Between the moulded bottom cover and gear deck of a model servo, both 40.5 × 20.5 mm in outline and 12.5 mm apart, a body is needed that surrounds the motor and carries off its heat, 2 W for long periods. The motor is a 17 mm can, held to the deck by two M1.6 screws in its upper face and standing upright at x = 9.75 from the middle; a potentiometer hangs from the deck at x = −10 inside a 13.1 mm ring, with 3.6 mm screw bosses at y ±7, and its wires run down to a circuit board at the lower joint. Both mouldings have locating lips 0.9 mm high, 38.4 × 18.4 mm over their outsides, the board is 1 mm thick, reaches from x = −19.15 to 3.5 and is 18.3 mm wide over its tabs, and four 2 mm screws pass through at x ±17.85, y ±7.65. Yearly need: 50,000.

Heat decides the material: 2 W crosses a metal wall with almost no temperature drop. Nothing in the function changes along the height except at the two ends, so the part is a sawn length of 6063-T6 extrusion.

The section has two openings. One is a chamber for potentiometer and wires, with 1.3 mm outer walls. The other is the motor's cradle, bored to 17.1 mm so that heat-sink paste can fill the 0.05 mm gap; 1.7 mm of wall remains at each side. The screws have no closed holes of their own, which would need slender mandrels in the die. At the lead end they run in 2.2 mm ports open to the chamber through a 1.6 mm gap, and at the motor end in a 2.6 mm channel joined to the cradle.

Both ends are milled with a rebate of 38.5 × 18.5 mm, 1.1 mm deep. It locates lips and board and leaves a 1 mm rim. A 0.3 mm chamfer leads the motor in from above.

The model, in CadQuery:

```python
"""Middle case."""

import math
import cadquery as cq

CASE_L = 40.5
CASE_W = 20.5
CASE_R = 0.5
MIDDLE_H = 12.5
WALL = 1.3
ROOM_L, ROOM_W = CASE_L - 2 * WALL, CASE_W - 2 * WALL
SCREW_X, SCREW_Y = 17.85, 7.65
SCREW_HOLE = 2.2
REBATE_L, REBATE_W, REBATE_R, REBATE_DEPTH = CASE_L - 2, CASE_W - 2, 2.2, 1.1  # in both ends of the middle case
LEAD_IN = 0.3
MODULE = (0.3, 0.3, 0.4, 0.5)  # by stage
PINION_TEETH = (12, 12, 10, 10)
WHEEL_TEETH = (48, 48, 35, 33)
X_OUT = -10
X_CENTRE = X_OUT + MODULE[3] * (PINION_TEETH[3] + WHEEL_TEETH[3]) / 2
X_MOTOR = X_CENTRE + MODULE[0] * (PINION_TEETH[0] + WHEEL_TEETH[0]) / 2
MOTOR_D = 17
CRADLE_D, CRADLE_WALL, END_CHANNEL_W, PORT_GAP, PROFILE_R = MOTOR_D + 0.1, 1.3, 2.6, 1.6, 0.4  # heat-sink paste fills the gap round the can


def corner_blocks(r):
    """Four blocks that fill the case's corners, each rounded about its screw."""
    size = 10
    return (
        cq.Workplane()
        .rarray(2 * (SCREW_X - r) + size, 2 * (SCREW_Y - r) + size, 2, 2)
        .rect(size, size)
        .extrude(MIDDLE_H)
        .edges("|Z")
        .fillet(r)
    )


def is_port_or_block_corner(edge):
    p = edge.Center()
    dx, dy = p.x + SCREW_X, abs(p.y) - SCREW_Y
    return p.x < X_OUT and math.hypot(dx, dy) > SCREW_HOLE and min(abs(dx), abs(dy)) > 0.5


def middle_section(cradle_d):
    """The extruded section: a chamber for board and potentiometer, the motor's cradle, and open screw ports."""
    chamber = (
        cq.Workplane(origin=(-ROOM_L / 2, 0, 0))
        .box(ROOM_L / 2 + X_MOTOR, ROOM_W, MIDDLE_H, centered=(False, True, False))
        .cut(cq.Workplane(origin=(X_MOTOR, 0, 0)).circle(CRADLE_D / 2 + CRADLE_WALL).extrude(MIDDLE_H))
        .edges("|Z and >X")
        .fillet(1)
        .cut(corner_blocks(SCREW_HOLE / 2 + WALL))
    )
    for side in (-1, 1):
        port = (
            cq.Workplane(origin=(-SCREW_X, side * SCREW_Y, 0))
            .transformed(rotate=(0, 0, -45 * side))
            .circle(SCREW_HOLE / 2)
            .extrude(MIDDLE_H)
            .moveTo(2, 0)
            .rect(4, PORT_GAP)
            .extrude(MIDDLE_H)
        )
        chamber = chamber.union(port)
    chamber = chamber.edges("|Z").filter(is_port_or_block_corner).fillet(PROFILE_R)

    cradle = (
        cq.Workplane()
        .moveTo(X_MOTOR, 0)
        .circle(cradle_d / 2)
        .extrude(MIDDLE_H)
        .moveTo((ROOM_L - END_CHANNEL_W) / 2, 0)
        .slot2D(ROOM_W, END_CHANNEL_W, 90)
        .extrude(MIDDLE_H)
        .edges("|Z")
        .filter(lambda e: 1 < abs(e.Center().y) < SCREW_Y - 1)
        .fillet(PROFILE_R)
    )

    return (
        cq.Workplane()
        .box(CASE_L, CASE_W, MIDDLE_H, centered=(True, True, False))
        .edges("|Z")
        .fillet(CASE_R)
        .cut(chamber)
        .cut(cradle)
    )


case = middle_section(CRADLE_D)
rebate = (
    cq.Workplane()
    .box(REBATE_L, REBATE_W, REBATE_DEPTH, centered=(True, True, False))
    .edges("|Z")
    .fillet(REBATE_R)
)
case = case.cut(rebate).cut(rebate.translate((0, 0, MIDDLE_H - REBATE_DEPTH)))
lead_in = cq.Solid.makeCone(
    CRADLE_D / 2,
    CRADLE_D / 2 + LEAD_IN,
    LEAD_IN,
    pnt=cq.Vector(X_MOTOR, 0, MIDDLE_H - REBATE_DEPTH - LEAD_IN),
)
case = case.cut(cq.Workplane(obj=lead_in))

result = case
```
